Design the terminal that cuts through a wire's insulation and joins its copper to a circuit board, with no stripping and no solder. Measured from the board's rear face on the terminal's centreline, the wire is pushed down across it and rests between 5.1 and 6.7 mm up, in a plastic pocket 2.2 mm wide that backs the terminal's edges; copper runs from 0.40 to 0.64 mm, and the tip may reach 10 mm. The board is 1.6 mm thick, with a plated hole of 0.94 to 1.09 mm whose centre lies 0.7 mm to one side, and on the other side earthed metal comes within 0.9 mm of the centreline, level with the board's face. It carries 1 A, and we need 8,000,000 a year.

The joint must stay sprung for years, so the blade is phosphor bronze, 0.4 mm thick, pierced and blanked flat in a progressive die and then tinned. Its slot is 0.33 mm, narrower than the thinnest copper, so both beams always press. A V mouth leads the wire in, and the slot runs 5 mm deep, which leaves beam below the wire to bend. The blade is 2.1 mm wide up to 6.5 mm, so the pocket backs it at the wire.

The tail is a press fit. Its belly is 1.15 mm wide, 1.22 mm across the corners, against a hole of at most 1.09 mm. A pierced eye about 0.45 mm wide lets it close.

On the side away from the tail, the heel is cut back to 1.5 mm above the board. At full width it would reach 1.05 mm and stand on the earthed metal at 0.9 mm.

CAD program (FreeCAD, mm):

```python
"""IDC blade. The board's rear face, from which the brief measures, is at z = 16.7 (BOARD_TOP)."""

import math

import FreeCAD as App
import Part
from FreeCAD import Vector

FIT = 0.1
BOARD_Z = 15.1
BOARD_T = 1.6
BOARD_TOP = BOARD_Z + BOARD_T
BLADE_W, BLADE_TOP, BLADE_T, BLADE_Z = 2.1, 1.7, 0.4, 26.4
BLADE_SLOT, BLADE_ROOT, BLADE_BACKED, BLADE_MOUTH = 0.33, 20.4, 23.2, 25.4
HEEL_Y, HEEL_Z = -0.25, 18.2  # notch that keeps the heel off the earthed metal
PIN_W, PIN_NECK, PIN_AT, PIN_Z = 1.15, 0.84, 0.7, 14.3  # press-fit tail for a plated hole of 1 +0.09 -0.06 (IEC 60352-5), drawn unsqueezed
PIN_EYE, PIN_EYE_END, PIN_EYE_Z, BELLY_Z, BELLY_L = 0.48, 0.16, 14.85, BOARD_Z + BOARD_T / 2, 0.5  # its eye and belly


def rounded(points):
    """A closed outline; a point's third number rounds it."""
    corners = [Vector(0, p[0], p[1]) for p in points]
    bends = []
    for i, p in enumerate(points):
        corner = corners[i]
        if len(p) == 3:
            radius = p[2]
            back = (corners[i - 1] - corner).normalize()
            ahead = (corners[(i + 1) % len(corners)] - corner).normalize()
            inward = (back + ahead).normalize()
            half = back.getAngle(ahead) / 2
            reach = radius / math.tan(half)
            middle = corner + inward * (radius / math.sin(half) - radius)
            bends.append([corner + back * reach, middle, corner + ahead * reach])
        else:
            bends.append([corner])
    edges = []
    for last, bend in zip(bends[-1:] + bends, bends):
        edges.append(Part.LineSegment(last[-1], bend[0]).toShape())
        if len(bend) == 3:
            edges.append(Part.Arc(*bend).toShape())
    return Part.Face(Part.Wire(edges))


def both_sides(half):
    """An outline from its half, mirrored in the first coordinate."""
    return half + [(-p[0], *p[1:]) for p in reversed(half)]


def blade_outline():
    """Across the blade, and height: two beams with a V mouth, a heel that stands on the board, and the pointed tail to one side."""
    side, top, slot, neck, belly = BLADE_W / 2, BLADE_TOP / 2, BLADE_SLOT / 2, PIN_NECK / 2, PIN_W / 2
    beams = both_sides([(side, HEEL_Z), (side, BLADE_BACKED), (top, BLADE_Z, 0.15), (top - 0.3, BLADE_Z, 0.15), (slot, BLADE_MOUTH, 0.5), (slot, BLADE_ROOT, 0.15)])
    tail = both_sides([(neck, BOARD_TOP), (belly, BELLY_Z + BELLY_L / 2, 1), (belly, BELLY_Z - BELLY_L / 2, 1), (neck, PIN_EYE_Z), (0.2, PIN_Z)])
    return beams + [(HEEL_Y, HEEL_Z, 0.2), (HEEL_Y, BOARD_TOP), *[(PIN_AT - y, *rest) for y, *rest in tail]]


def eye_outline():
    """The eye of the needle, which lets the tail's belly close in its hole"""
    eye = both_sides([(PIN_EYE_END / 2, PIN_EYE_Z, 0.08), (PIN_EYE / 2, BELLY_Z, 1), (PIN_EYE_END / 2, BOARD_TOP + FIT, 0.08)])
    return [(PIN_AT + y, *rest) for y, *rest in eye]


blade = rounded(blade_outline()).extrude(Vector(BLADE_T, 0, 0))
blade.translate(Vector(-BLADE_T / 2, 0, 0))
eye = rounded(eye_outline()).extrude(Vector(2 * BLADE_T, 0, 0))
eye.translate(Vector(-BLADE_T, 0, 0))

result = blade.cut(eye)
Part.show(result)
```
